This rod links the piston of a desk-top Stirling engine to its crank. The engine gives only 0.08 N, so the rod must be light and turn freely at up to 400 rpm.

Datum: the lower pin's centre. Both pins are 1.5 mm steel, parallel, 42.5 mm apart. The crank's radius is 5 mm. Each end runs in a gap 2.45 mm wide, and both gaps are centred on the same plane. At the lower end, a floor lies 2 mm below the pin's centre and a round wall 3.5 mm from the axis. Higher up, the rod passes through a 10 mm bore.

Magnets pull on the piston, so forces reach 0.3 N either way. One magnet sits 8 mm below the lower pin and must not be disturbed. Only a trace of grease is allowed, at assembly. We make 20,000 a year.

At 0.3 N, a single wire is enough. I use 0.5 mm stainless 304 in spring temper, which weighs 0.13 g. Cold drawing leaves it slightly magnetic, but so little wire, 6.7 mm above the magnet, hardly disturbs it. As a pin-ended strut it buckles at π² x 190,000 x 0.00307 / 42.5² = 3.2 N, ten times the load.

The same wire forms both eyes, so there is nothing to join. Each is wound three turns at 0.55 mm pitch, which makes it 2.15 mm wide. That leaves 0.15 mm each side in its gap, and the width holds the rod square to its pins. The wire's centre line has a radius of 1.05 mm, so the hole is 1.6 mm and runs with 0.1 mm of play. The eye is 2.6 mm outside and clears the floor below it by 0.7 mm.

The shank runs straight along one side of both eyes. A wire bender winds one eye, feeds the shank and winds the other.

The model, in FreeCAD:

```python
"""Connecting rod. The eyes' centres lie at z = 0 and ROD_L. The shank runs along their -x side, and both wind toward +y.

The shank lies at y = 0, so the brief's datum, the lower pin's centre, is at y = EYE_W / 2 = 0.825.
"""

import math

import FreeCAD as App
import Part
from FreeCAD import Vector

WIRE_D = 0.5  # spring-temper stainless wire; both eyes get a trace of PTFE grease
ROD_L = 42.5  # between the eyes
EYE_R = 1.05  # on the wire's centre line; wound on a mandrel, with 0.1 of play on the pins
COILS, COIL_PITCH = 3, 0.55  # the eyes are close wound, to hold the rod square

EYE_W = COILS * COIL_PITCH

# The path runs from the upper eye's free end, down the shank, to the lower eye's free end
upper_eye = Part.makeHelix(COIL_PITCH, EYE_W, EYE_R)
upper_eye.Placement = App.Placement(
    Vector(0, EYE_W, ROD_L),
    App.Rotation(Vector(-1, 0, 0), Vector(0, 0, -1), Vector(0, -1, 0)),
)
lower_eye = Part.makeHelix(COIL_PITCH, EYE_W, EYE_R, 0, True)  # left-handed
lower_eye.Placement = App.Placement(
    Vector(0, 0, 0),
    App.Rotation(Vector(-1, 0, 0), Vector(0, 0, 1), Vector(0, 1, 0)),
)
shank = Part.LineSegment(Vector(-EYE_R, 0, ROD_L), Vector(-EYE_R, 0, 0)).toShape()
path = Part.Wire([*upper_eye.Edges, shank, *lower_eye.Edges])

# The wire's section is square to the helix at the upper free end
section = Part.Circle(
    Vector(-EYE_R, EYE_W, ROD_L),
    Vector(0, -COIL_PITCH, -2 * math.pi * EYE_R),
    WIRE_D / 2,
)
result = path.makePipeShell([Part.Wire([section.toShape()])], True, False, 0)
Part.show(result)
```
